Under an electrical cabinet a closure is needed that keeps hands and dirt out but lets cooling air in; nothing stands on it. Measured from the front left corner, x right and y back, the cabinet is 1300 x 580 mm, with a part 450 mm wide running back to y 880, and its 40 mm bottom rails start 1.5 mm inside that outline. Foot blocks, 40 mm square, come down through the floor at (21.5, 21.5), (1278.5, 21.5), (1278.5, 558.5), (21.5, 558.5), (428.5, 858.5) and (21.5, 858.5), at least 120 cm² of air inlet belongs within x 650 to 1050 and y 150 to 400, a 4 mm air tube leaves at (990, 263), and 12 a year are made for a hall that is wiped daily.

With no load to carry, 1.5 mm 304 sheet is enough. It is laser-cut flat and welded under the rails. Its edge is 14 mm inside the cabinet's outline, so it laps the rails by 27.5 mm and stays clear of the outer panels.

Each foot block gets a 60 mm square cut-out, which leaves 10 mm round it where the sheet continues. Eight slots of 300 × 6 mm give 144 cm² of inlet and are too narrow for a finger. Their pitch is 20 mm, and one runs along y 263, so the 4 mm tube passes through it without a hole of its own. People reach under the cabinet to set the feet, so the outline and the slots have their edges broken by 0.3 mm.

The model, in FreeCAD:

```python
"""Floor sheet."""

import FreeCAD as App
import Part
from FreeCAD import Vector

TUBE = 40
PANEL = 1.5
CAB_L = 1300
CAB_D = 580
TOWER_W = 450
TOWER_BACK = 880
INSET = PANEL + TUBE / 2
LEG_X = (INSET, TOWER_W - INSET, CAB_L - INSET)
LEG_Y = (INSET, CAB_D - INSET, TOWER_BACK - INSET)
TOWER_POSTS = [(LEG_X[0], LEG_Y[1]), (LEG_X[1], LEG_Y[1]), (LEG_X[1], LEG_Y[2]), (LEG_X[0], LEG_Y[2])]
CAB_LEGS = [(LEG_X[0], LEG_Y[0], 0), (LEG_X[1], LEG_Y[0], 0), (LEG_X[2], LEG_Y[0], 90), (LEG_X[2], LEG_Y[1], 180)]  # x, y, turn
CAB_FEET = [CAB_LEGS[i][:2] for i in (0, 2, 3)] + [TOWER_POSTS[i] for i in (0, 2, 3)]
EDGE_BREAK = 0.3  # on the cut edges of sheets that a hand meets


def outline(*corners):
    """A face through corners (x, y)."""
    points = [Vector(x, y, 0) for x, y in corners]
    return Part.Face(Part.makePolygon(points + points[:1]))


def oblong(x, y, r):
    """A block through the sheet, with its upright edges rounded."""
    box = Part.makeBox(x[1] - x[0], y[1] - y[0], PANEL, Vector(x[0], y[0], 0))
    upright = [e for e in box.Edges if abs(e.CenterOfMass.z - PANEL / 2) < 0.01]
    return box.makeFillet(r, upright)


def deburred(sheet, t):
    """A flat sheet, t thick, with the edges of its outline, windows and slots broken on both faces."""
    rims = [e for e in sheet.Edges if abs(e.CenterOfMass.z - t / 2) > t / 4]
    return sheet.makeChamfer(EDGE_BREAK, rims)


edge = 14
floor = outline((edge, edge), (CAB_L - edge, edge), (CAB_L - edge, CAB_D - edge), (TOWER_W - edge, CAB_D - edge), (TOWER_W - edge, TOWER_BACK - edge), (edge, TOWER_BACK - edge)).extrude(Vector(0, 0, PANEL))
for x, y in CAB_FEET:
    floor = floor.cut(Part.makeBox(60, 60, PANEL, Vector(x - 30, y - 30, 0)))
for i in range(8):  # air inlet
    floor = floor.cut(oblong((700, 1000), (200 + 20 * i, 206 + 20 * i), 2.5))

result = deburred(floor, PANEL)
Part.show(result)
```
